The front bar of an indoor robot touches cabinets and shins at walking pace or less. It needs a soft face.

1. The bar's front is flat, 382 mm long and 25 mm high, in painted aluminium. Two slots, 20 mm long and 6.2 mm high, pass through it at mid-height, 104 mm either side of the middle. The rods that carry the bar end in them, 1 mm below the front, and must stay free to swing.
2. The bar itself springs back 12 mm and then stops hard. The face must yield at least 6 mm more.
3. The robot may push with up to 400 N, and the face must recover afterwards.
4. It may stand up to 20 mm forward of the bar.
5. It must leave no sharp edge along its length and must not overhang the bar.
6. Air near switchgear can carry traces of ozone.
7. One per robot, 200 robots a year.

A solid strip would have to be thick to yield 6 mm, so I make the face hollow. The section is a D, 24 mm high and 13 mm deep, with a 2.5 mm wall. That leaves 13 - 2 × 2.5 = 8 mm of free depth before the walls meet. This is only room: how much of it a push uses depends on the rubber's hardness. I ask for a soft grade, 50 Shore A, about half as stiff as the common 70. Before the profile is ordered, a 382 mm sample must still be pressed against a flat plate with 400 N. If it gives less than 6 mm, the wall must be thinner.

The flat back gives a full-length surface for glue, above and below the bar's two slots, and stays 0.5 mm inside the bar's edges at top and bottom. The glue is kept out of the slots, so that the rods' ends stay free. The round front has no edge to catch a shin or scratch a door. EPDM resists ozone and springs back after it has been pressed flat. As the section is the same all along, the piece is an extruded profile cut square to 382 mm.

CAD program (build123d, mm):

```python
"""Bumper nose. Hollow rubber, with 8 of free depth left to yield into when the bar has reached its stop. Its back lies on z = 0, and z points forward from the bar."""

from build123d import *

BUMPER_L = 382
NOSE_H, NOSE_DEPTH, NOSE_WALL = 24, 13, 2.5
CUT = Mode.SUBTRACT


def nose_section(plane=Plane.XY):
    """A hollow D, with its back on y = 0 of the sketch plane."""
    with BuildSketch(plane) as section:
        for wall, mode in ((0, Mode.ADD), (NOSE_WALL, CUT)):
            with BuildLine():
                arch = ThreePointArc((wall - NOSE_H / 2, wall), (0, NOSE_DEPTH - wall), (NOSE_H / 2 - wall, wall))
                Line(arch @ 1, arch @ 0)
            make_face(mode=mode)
    return section.sketch


with BuildPart() as nose:
    extrude(nose_section(Plane.YZ), BUMPER_L / 2, both=True)

result = nose.part
```
